A small survey boat is lifted by two people. This part is the handhold at the bow, hidden in the back of a soft fender.

Datum: the foremost point of the deck's nose, on the centreline, at the height of the screws.
- Lift: 280 N upward, in the middle, ahead of the nose.
- Seats: one flat side of the bow on each hand, turned in 21 degrees to the centreline.
- Each seat has four M5 tapped holes on one level. The foremost is 96 mm aft and 197 mm out; the rest follow along the face at 30, 70 and 100 mm from it.
- Fingers need at least 30 mm between nose and part.
- The fender leaves room from 12 mm below the screws to 26 mm above them.
- Fresh and salt water, sun, knocks against quays.
- 120 a year.

The load acts upward, so the bar stands on edge: a 30 x 6 mm flat, bent cold at three places. Radii of about 130 mm at the quarters and 200 mm at the nose are gentle enough for 6061-T6, and hold it 35 mm off the nose.

I treat it as two arms that each lift 140 N. At the foremost screw the lever along the arm is 196 mm: 27 N m over 690 mm³, with the hole taken out, is 40 MPa. The twist is 140 N x 138 mm = 19 N m, about 61 MPa in shear. Together that is some 115 MPa, under half of yield.

The screw line lies 8 mm above the lower edge, which uses the taller room above it. Eight 5.5 mm holes are drilled in a jig after bending, so that bending scatter doesn't move them. Powder coating keeps salt off.

The part in build123d (millimetres):

```python
"""Grip bar. It is screwed through skirt and rim on both bow quarters, and spans the gap ahead of the nose.

It is drawn where it lies in the boat: x forward, y to port, z up. The brief's datum is at (1526, 0, 176).
"""

import math
from build123d import *

SIDES = (-1, 1)  # starboard, port
UP = (Align.CENTER, Align.CENTER, Align.MIN)
FORWARD = Rot(0, 90, 0)
CUT = Mode.SUBTRACT
CLEAR = {2: 2.4, 3: 3.4, 4: 4.5, 5: 5.5, 6: 6.6, 8: 9}  # clearance holes
BOND = 0.15  # glue line between pieces that lie on each other
TRANSOM, HALF_BEAM, QUARTER_R = 38, 312, 38
BOW_X, BOW_ANGLE = 1130, 21  # where the sides turn in, and by how much
BOW_SLOPE = math.tan(math.radians(BOW_ANGLE))
PLAN, FENDER_PLAN = ([(TRANSOM, HALF_BEAM, QUARTER_R), (BOW_X, HALF_BEAM, 1100), (x, HALF_BEAM - (x - BOW_X) * BOW_SLOPE, r), (nose, 0, nose_r)]
                     for x, r, nose, nose_r in ((1490, 90, 1537, 300), (1505, 130, 1581, 200)))
GRIP_T, GRIP_H, GRIP_Z, GRIP_START = 6, 30, 168, 212  # a bar in the fender's back carries the bow
GRIP_PLATES, GRIP_SCREW_Z = (237, 307), 176  # along the bow quarter
FOOT_SCREW = 15


def arcs_and_lines(corners, z=0.0):
    """The edges of a closed outline through corners (x, y, radius)."""
    arcs = []
    for before, (x, y, r), after in zip(corners[-1:] + corners[:-1], corners, corners[1:] + corners[:1]):
        p = Vector(x, y, z)
        u, v = ((Vector(q[0], q[1], z) - p).normalized() for q in (before, after))
        half = math.radians(u.get_angle(v)) / 2
        arcs.append((p + u * (r / math.tan(half)), p + (u + v).normalized() * (r / math.sin(half) - r), p + v * (r / math.tan(half))))
    return [edge for a, b in zip(arcs, arcs[1:] + arcs[:1]) for edge in (Edge.make_three_point_arc(*a), Edge.make_line(a[2], b[0]))]


def rounded(corners, z=0.0):
    return Wire(arcs_and_lines(corners, z))


def both_sides(port):
    """All corners of a symmetric outline, anticlockwise, from those of its port half, aft to fore."""
    return [(x, -y, r) for x, y, r in port] + [c for c in reversed(port[port[0][1] == 0:]) if c[1]]


def sheer(z, grow=0.0, more=(0, 0, 0, 0), plan=PLAN):
    """The edges of the skirt's plan at height z, grown all round, and by more at transom, side, bow quarter and nose."""
    corners = both_sides(plan)
    moves = [grow + more[k] for k in (0, 1, 2, 3, 3, 2, 1)]
    normals = [Vector(b[1] - a[1], a[0] - b[0]).normalized() for a, b in zip(corners[-1:] + corners[:-1], corners)]
    moved = []
    for (x, y, r), m, n, a, b in zip(corners, normals, normals[1:] + normals[:1], moves, moves[1:] + moves[:1]):
        cross = m.X * n.Y - m.Y * n.X
        moved.append((x + (a * n.Y - b * m.Y) / cross, y + (b * m.X - a * n.X) / cross, r + grow))
    return arcs_and_lines(moved, z)


def upright(outline, tall):
    return Solid.extrude(Face(outline), (0, 0, tall))


HERE = Location()


def barrel(d, z0, z1, *places, mode=Mode.ADD):
    """A cylinder along the z of each place."""
    with Locations(*[place * Pos(0, 0, z0) for place in places or [HERE]]):
        Cylinder(d / 2, z1 - z0, align=UP, mode=mode)


def drilled(d, depth, *places):
    barrel(d, -depth, 1, *places, mode=CUT)


def slab(outline, z0, z1, place=HERE, mode=Mode.ADD):
    """Extrudes an outline that lies in XY."""
    add(place * Pos(0, 0, z0) * upright(outline, z1 - z0), mode=mode)


def lifted(places, z, turn=HERE):
    return [place * Pos(0, 0, z) * turn for place in places]


def on_skirt(side, along, z):
    """A place on the skirt's plan, its x outward. along counts forward from where the side turns in."""
    return Pos(BOW_X, side * HALF_BEAM, z) * Rot(0, 0, -side * BOW_ANGLE * (along > 0)) * Pos(along, 0, 0) * Rot(0, 0, 90 * side)


GRIP_SEATS = [on_skirt(side, along, GRIP_SCREW_Z) * FORWARD * Rot(0, 0, 90) for side in SIDES for along in GRIP_PLATES]
GRIP_HOLES = [seat * Pos(i * FOOT_SCREW, 0, 0) for seat in GRIP_SEATS for i in SIDES]


def grip_strip(inside):
    """The grip bar's outline, seen from above, with its inner face so far outside the fender's plan."""
    ends = [tuple((on_skirt(1, GRIP_START, 0) * Pos(x, 0, 0)).position)[:2] for x in (-20, 20)]
    ahead = Face(rounded(both_sides([(*ends[0], 1), (*ends[1], 1), (1620, ends[1][1], 1)])))
    outer, inner = (Face(Wire(sheer(0, grow, plan=FENDER_PLAN))) for grow in (GRIP_T - BOND, inside))
    return ((outer - inner) & ahead).face().outer_wire()


with BuildPart() as bar:
    slab(grip_strip(-BOND), GRIP_Z, GRIP_Z + GRIP_H)
    drilled(CLEAR[5], GRIP_T + 1, *lifted(GRIP_HOLES, GRIP_T))

result = bar.part
```
